Please design the pinion that drives the right rear wheel of a tracked pool robot. It also holds the cross shaft endways and is the shaft's journal on that side.

Positions run outward from the robot's middle, in mm.

- Shaft: 7 mm hexagon ending at 102, with an M4 thread in its end for a screw with an 8 mm head.
- Inboard: a gear on the same shaft has its face at 82.
- Bearing: a plain bush in the side frame, 14 bore, from 91 to 99. Its outer flange takes thrust.
- Wheel: an internal ring of 44 teeth, module 1.5, from 101.5 to 116.2, where the wheel's web begins. Its axis is 22.5 from the shaft's.

Torque reaches 1.75 N m in a jam, at 110 rpm in normal running. Sand and pool water get in everywhere. We build 40,000 a year.

The centre distance sets the teeth: 44 - 2 x 22.5 / 1.5 = 14. At 1.75 N m a tooth carries 167 N. Over the 13 mm in mesh, the thinnest root bends to just under 50 MPa with the force at the pitch line. Acetal stands that in a jam, so the pinion is moulded in it, with teeth 13.5 mm wide.

The sleeve is part of the moulding. It is 13.8 mm across and straight over most of the bush, then slimmer to its end at 82, where it meets the gear. A 17 mm collar stops 0.2 mm short of the bush's flange and locates the shaft.

The hexagon bore is straight for only the last 7.5 mm at the shaft's end. The rest is relieved and drafted, so the long core releases.

A well in the outer face, 11.6 mm across at its floor, sinks the screw head and evens out the walls. A 2 mm floor lies between head and shaft.

The part in CadQuery (millimetres):

```python
"""Drive pinion. Its collar and the transfer gear locate the cross shaft, both on the right side frame."""

import math
import cadquery as cq

RIB = 2
DRAFT = 1
SLIGHT = 0.6
LAND, RELIEF = 7.5, 0.5  # a journal or a driving bore is straight over a short land, and relieved and drafted beyond it
RUN = 0.2
MODULE, BACKLASH = 1.5, 0.3
PINION_TEETH = 14
GEAR_IN = 101
GEAR_OUT = 114.5
TRANSFER_OUT = 82
HEX = 7
HEX_PLAY = 0.1
SHAFT_RIGHT = 102
END_THREAD = 4
SLEEVE_D = 14
PINION_COLLAR, PINION_WELL = 17, 11.6
DOG_D = 13.2
FRAME_OUT = 98


def lean(height, draft=DRAFT):
    return abs(height) * math.tan(math.radians(draft))


def polar(radius, degrees):
    return radius * math.cos(math.radians(degrees)), radius * math.sin(math.radians(degrees))


def turned(points):
    """A round body about the z axis, from its (radius, z) profile."""
    return cq.Workplane("XZ").polyline(points).close().revolve(360, (0, 0, 0), (0, 1, 0))


def hexagon(flats, z0, z1, draft=0):
    """A hexagon bar that widens from z1 to z0 by the draft."""
    corners = lambda across: across / math.cos(math.radians(30))
    return (
        cq.Workplane("XY", origin=(0, 0, z0))
        .polygon(6, corners(flats + 2 * lean(z1 - z0, draft)))
        .workplane(offset=z1 - z0)
        .polygon(6, corners(flats))
        .loft(ruled=True)
    )


def gear_line(teeth, tip, root, thin, z):
    """Involute teeth of 20 degrees, one of them on +x."""
    pitch = MODULE * teeth / 2
    base, inner, outer = pitch * math.cos(math.radians(20)), pitch - root, pitch + tip
    roll = lambda r: math.sqrt(max(r * r / base ** 2 - 1, 0)) - math.acos(min(base / r, 1))
    half = lambda r: math.degrees((math.pi * MODULE / 2 - thin) / (2 * pitch) + roll(pitch) - roll(r))
    spot = lambda r, side, turn: polar(r, turn + side * half(r))
    middle, step = (2 * base + outer) / 3, 360 / teeth
    line = cq.Workplane("XY", origin=(0, 0, z)).moveTo(*spot(inner, -1, 0))
    for k in range(teeth):
        turn = k * step
        line = (
            line.lineTo(*spot(base, -1, turn))
            .threePointArc(spot(middle, -1, turn), spot(outer, -1, turn))
            .lineTo(*spot(outer, 1, turn))
            .threePointArc(spot(middle, 1, turn), spot(base, 1, turn))
            .lineTo(*spot(inner, 1, turn))
            .lineTo(*spot(inner, -1, turn + step))
        )
    return line.close().val()


def gear(teeth, z0, z1, tip=1.0, root=1.25, thin=BACKLASH / 2):
    """Tip and root are in modules. The teeth narrow toward z1; mating gears lean to match, so their flanks touch all along."""
    less = lambda z: lean(z - z0, SLIGHT)
    lines = [gear_line(teeth, tip * MODULE - less(z), root * MODULE + less(z), thin + 2 * less(z), z) for z in (z0, z1)]
    return cq.Workplane(obj=cq.Solid.makeLoft(lines, True))


collar = FRAME_OUT + 1 + RUN
land = collar - LAND
floor = SHAFT_RIGHT + RIB
sleeve_r = (SLEEVE_D - RUN) / 2
screw_r = (END_THREAD + 0.4) / 2

# the dog, the sleeve that the pinion runs on, and the collar
body = turned([
    (0, TRANSFER_OUT),
    (DOG_D / 2, TRANSFER_OUT),
    (DOG_D / 2 + lean(land - TRANSFER_OUT), land),
    (sleeve_r, land),
    (sleeve_r, collar),
    (PINION_COLLAR / 2 - lean(GEAR_IN - collar), collar),
    (PINION_COLLAR / 2, GEAR_IN),
    (0, GEAR_IN),
])

# the hole and the well for the shaft's screw
well = turned([
    (0, SHAFT_RIGHT),
    (screw_r, SHAFT_RIGHT),
    (screw_r, floor),
    (PINION_WELL / 2, floor),
    (PINION_WELL / 2 + lean(GEAR_OUT - floor), GEAR_OUT),
    (0, GEAR_OUT),
])

# the hexagon bore is straight at its inner end, and relieved toward its mouth
bore = HEX + HEX_PLAY
result = (
    gear(PINION_TEETH, GEAR_IN, GEAR_OUT)
    .union(body)
    .cut(well)
    .cut(hexagon(bore + RELIEF, TRANSFER_OUT, SHAFT_RIGHT - LAND, DRAFT))
    .cut(hexagon(bore, SHAFT_RIGHT - LAND, SHAFT_RIGHT))
)
```
